On each side of a small indoor robot, one front corner of a flat deck has to be held up from an upright frame wall, by a part clamped to the wall's inner face under the nut of an M4 wheel axle. Measured from that axle, the deck's underside is 10.5 mm up, and its M3 screw is 8 mm inboard of the wall; the axle and this part are shifted together over 5 mm fore and aft to tension a track, while the deck screw stays at the middle of that range. The part should bear 5 N, the robot's whole payload, on its own, and 4,000 are needed a year.

A level seat on an upright wall calls for an angle. At 4,000 a year it is laser-cut from 0.91 mm stainless 304 and bent once, with no tool of its own.

The deck screw must stay still while the part moves 5 mm. The flange therefore has a fore-and-aft slot, 3.4 mm wide with 5 mm between its end centres. In a width of 13 mm, that leaves 2.3 mm beyond each end.

With 5 N at the screw, the leg bends with 5 x (8 - 0.46) = 38 N mm. Its weakest section is beside the 4.3 mm axle hole, 8.7 mm wide, where the stress is 31 MPa. That is far below the steel's yield of about 210 MPa.

The flange is 13 mm long with 3 mm corners, and the leg ends in a half round about the axle.

The part in CadQuery (millimetres):

```python
"""Deck bracket. It travels with the idler."""

import cadquery as cq

IDLER = (170, 38.5)
IDLER_BACK, IDLER_FORWARD = 2, 3  # along its slot, which takes up 8.6 mm of track in all
IDLER_TRAVEL = IDLER_BACK + IDLER_FORWARD
DECK_Z = 49  # 1 above the tread; the user's deck is 80 wide at most, as a running track lifts, and a wider one brings its own 5 mm posts
BRACKET_T, BRACKET_R, FLANGE_L, FLANGE_R, DECK_HOLE_Y = 0.91, 1, 13, 3, 8
BRACKET_W = 13
BRACKET_M4, BRACKET_M3 = 4.3, 3.4  # the deck takes M3 screws in the flanges


def bent_angle(width, hole, heights):
    """The corner's outside is the x axis; the flange runs along +y, and the leg hangs along -z, with a hole at each height and a round end."""
    drops = [DECK_Z - z for z in heights]
    low = max(drops)
    leg = low + width / 2
    angle = (
        cq.Workplane("YZ")
        .workplane(offset=-width / 2)
        .polyline([(0, 0), (0, -leg), (BRACKET_T, -leg), (BRACKET_T, -BRACKET_T), (FLANGE_L, -BRACKET_T), (FLANGE_L, 0)])
        .close()
        .extrude(width)
        .edges(cq.selectors.NearestToPointSelector((0, BRACKET_T, -BRACKET_T)))
        .fillet(BRACKET_R)
        .edges(cq.selectors.NearestToPointSelector((0, 0, 0)))
        .fillet(BRACKET_R + BRACKET_T)
        .edges("|Z and >Y")
        .fillet(FLANGE_R)
    )
    # round end
    end = (
        cq.Workplane("XZ")
        .moveTo(-width / 2, -low)
        .threePointArc((0, -leg), (width / 2, -low))
        .lineTo(width, -low)
        .lineTo(width, -low - width)
        .lineTo(-width, -low - width)
        .lineTo(-width, -low)
        .close()
        .extrude(BRACKET_T, both=True)
    )
    holes = (
        cq.Workplane("XZ")
        .pushPoints([(0, -drop) for drop in drops])
        .circle(hole / 2)
        .extrude(BRACKET_T, both=True)
    )
    return angle.cut(end).cut(holes)


angle = bent_angle(BRACKET_W, BRACKET_M4, [IDLER[1]])
slot = (
    cq.Workplane("XY")
    .center(0, DECK_HOLE_Y)
    .slot2D(IDLER_TRAVEL + BRACKET_M3, BRACKET_M3)
    .extrude(-BRACKET_T)
)

result = angle.cut(slot)
```
